- Front plate of an electronics module inside a sealed robot base. Each robot has three modules, and one cover must suit them all.
- Datum: the middle of the module's four pillars, which have M4 threads at (±92, ±71.5) mm.
- One module carries a 60 mm fan at the middle, with screws on a 50 mm square.
- Another carries a rectifier at (-42, 58.5), a current limiter at (-2, 58.5) and a relay with screws at (23, 58.5) and (73, 58.5) mm, together about 135 g.
- Push-in cable ties for 5.4 mm holes use the same spots elsewhere. Clips made for 2 mm sheet grip the edges.
- Air must pass between module and chamber.
- Cables cross 85 mm above the middle.
- Dry, warm air. 600 a year.

One drawing for three modules means one flat plate with every hole in it, and laser cutting makes the extra holes easy. The sheet is 5052 aluminium, 2 mm thick, as the edge clips require.

- The plate is 200 × 157 mm, which leaves about 5 to 6 mm of metal outside the pillar holes and stays below the cables.
- The fan's opening is 57 mm wide. Its screw holes and the four upper holes are all 5.4 mm. That size takes a self-clinching M4 nut where a unit is mounted, or a push-in tie where none is.
- Air passes two columns of seven slots, each 40 × 6 mm. Together they open about 3250 mm², more than the fan's 2550 mm², so they don't throttle it.
- The slots end 4.8 mm below the upper holes, which leaves a firm strip under the relay and rectifier.

The model, in build123d:

```python
"""Module cover. The origin lies 219.5 mm below the middle of the four pillars; z points out of the module."""

import functools
from build123d import *

CLEAR = {3: 3.4, 4: 4.5, 5: 5.5, 6: 6.6}
CLINCH = (5.4, 0.9, 7.9, 2)  # self-clinching nut M4: hole, shank's length, body, its height
SHEET = 2
PILLARS = [(x, y) for x in (-92, 92) for y in (148, 291)]
COVER_PLATE = (200, 157, 219.5)  # width, height, middle
RECTIFIER_AT, LIMITER_AT, BYPASS_AT, BYPASS_PITCH = (-42, 278), (-2, 278), (48, 278), 50  # on the cover
FAN_60 = (60, 50)


def on(place, spots, z=0):
    return [place * Pos(x, y, z) for x, y in spots]


def square(pitch, x=0, y=0):
    return [(x + a * pitch / 2, y + b * pitch / 2) for a in (-1, 1) for b in (-1, 1)]


def profile(corners, plane=Plane.XZ):
    """A closed sketch through corners (x, y) or (x, y, fillet radius)."""
    with BuildSketch() as sketch:
        with BuildLine():
            Polyline(*[c[:2] for c in corners], close=True)
        make_face()
        for x, y, radius in (c for c in corners if len(c) == 3):
            fillet(sketch.vertices().sort_by_distance((x, y, 0))[0], radius)
    return plane * sketch.sketch


@functools.cache
def hole_tool(*corners):
    with BuildPart() as tool:
        revolve(profile([(0, 0), *corners, *([(0, corners[-1][1])] if corners[-1][0] else [])]), Axis.Z)
    return tool.part


def sink(places, *corners):
    with Locations(*places):
        add(hole_tool(*corners), mode=Mode.SUBTRACT)


def holes(places, d, depth):
    sink(places, (d / 2, 0), (d / 2, -depth))


def fan_opening(fan, at, z):
    holes([Pos(*at, z)], fan[0] - 3, SHEET)
    holes(on(Pos(0, 0, z), square(fan[1], *at)), CLINCH[0], SHEET)


BYPASS_SCREWS = [(BYPASS_AT[0] + side * BYPASS_PITCH / 2, BYPASS_AT[1]) for side in (-1, 1)]
COVER_NUTS = [RECTIFIER_AT, LIMITER_AT, *BYPASS_SCREWS]

width, height, middle = COVER_PLATE
with BuildPart() as part:
    with BuildSketch():
        with Locations((0, middle)):
            RectangleRounded(width, height, 5)
            with Locations((-62, 0), (62, 0)):
                with GridLocations(0, 16, 1, 7):
                    SlotOverall(40, 6, mode=Mode.SUBTRACT)
    extrude(amount=SHEET)
    holes(on(Pos(0, 0, SHEET), PILLARS), CLEAR[4], SHEET)
    holes(on(Pos(0, 0, SHEET), COVER_NUTS), CLINCH[0], SHEET)
    fan_opening(FAN_60, (0, middle), SHEET)

result = part.part
```
